When an oil pump stops, its main line must empty into the tank until it is at 0.15 MPa or less, then stay full; a sliding part that also carries the seat of the line's check valve does this. It moves in an 8 mm bore in aluminium between the flat end of a union, which has a 6 mm recess, and a shoulder 14 mm behind that end, and it must cover and uncover a 1.5 mm vent hole in the bore's side, centred 4.5 mm behind the union. A spring of 6 mm outside diameter pushes it toward the union with 4.2 N there and 0.7 N/mm more as it retreats, the 5 mm check ball's spring, 0.6 N less 0.16 N per mm of retreat, needs the seat 5 mm behind the union, and the pump puts up to 2.5 MPa behind it, in mineral oil, once every 5 minutes; 3,000 a year.

The spool is 11 mm long, so it can retreat 3 mm before the shoulder stops it. Its land, 7.97 mm across, begins 2.5 mm from the front, and the vent hole's near edge is at 3.75 mm. The land therefore shuts the hole when the spool has returned to 1.25 mm from the union. There the spring gives 4.2 + 1.25 x 0.7 = 5.1 N, the check ball's spring takes off 0.4 N, and 4.7 / 50.3 mm² = 0.09 MPa stays in the line. At full travel the hole is wholly open.

In front of the land the nose is only 7.4 mm across, so the line's oil can flow round it to the hole. A 6 mm cup keeps the ball over its seat, a 3 mm hole with a 120° cone, and leaves 0.5 mm all round for the oil.

It is turned from free-cutting steel bar. Land, cup and seat are cut in one chucking, so the seat runs true with the bore.

The part in CadQuery (millimetres):

```python
"""Unloading spool. The check ball lies in its cup, on the seat at z = 0; its nose stops on the union."""

from math import radians, tan
import cadquery as cq

SEAT_D = 3
SEAT_CONE = 0.2
NIPPLE_L = 8
WASHER_T = 1
CHECK_SEAT = 12
BALL_ROOM = (6, 4.5)
SPOOL_BORE = 8
SPOOL_NOSE = 7.4
SPOOL_BACK = 6
SPOOL_EDGE = 2.5
SPOOL_D = SPOOL_BORE - 0.03
SPOOL_FRONT = CHECK_SEAT + WASHER_T - NIPPLE_L


def valve_seat(room, z0, z1):
    """A chamber whose floor has a 120 degree cone down to the seat at z0."""
    floor = z0 + SEAT_CONE
    return (
        cq.Workplane("XZ")
        .polyline([
            (0, z0),
            (SEAT_D / 2, z0),
            (SEAT_D / 2 + SEAT_CONE * tan(radians(60)), floor),
            (room / 2, floor),
            (room / 2, z1),
            (0, z1),
        ])
        .close()
        .revolve(360, (0, 0), (0, 1))
    )


spool = (
    cq.Workplane("XY", origin=(0, 0, -SPOOL_BACK))
    .circle(SPOOL_D / 2)
    .extrude(SPOOL_BACK + SPOOL_EDGE)
    .faces(">Z")
    .workplane()
    .circle(SPOOL_NOSE / 2)
    .extrude(SPOOL_FRONT - SPOOL_EDGE)
    .faces(">Z")
    .workplane()
    .hole(SEAT_D)
    .cut(valve_seat(BALL_ROOM[0], 0, SPOOL_FRONT))
)

result = spool
```
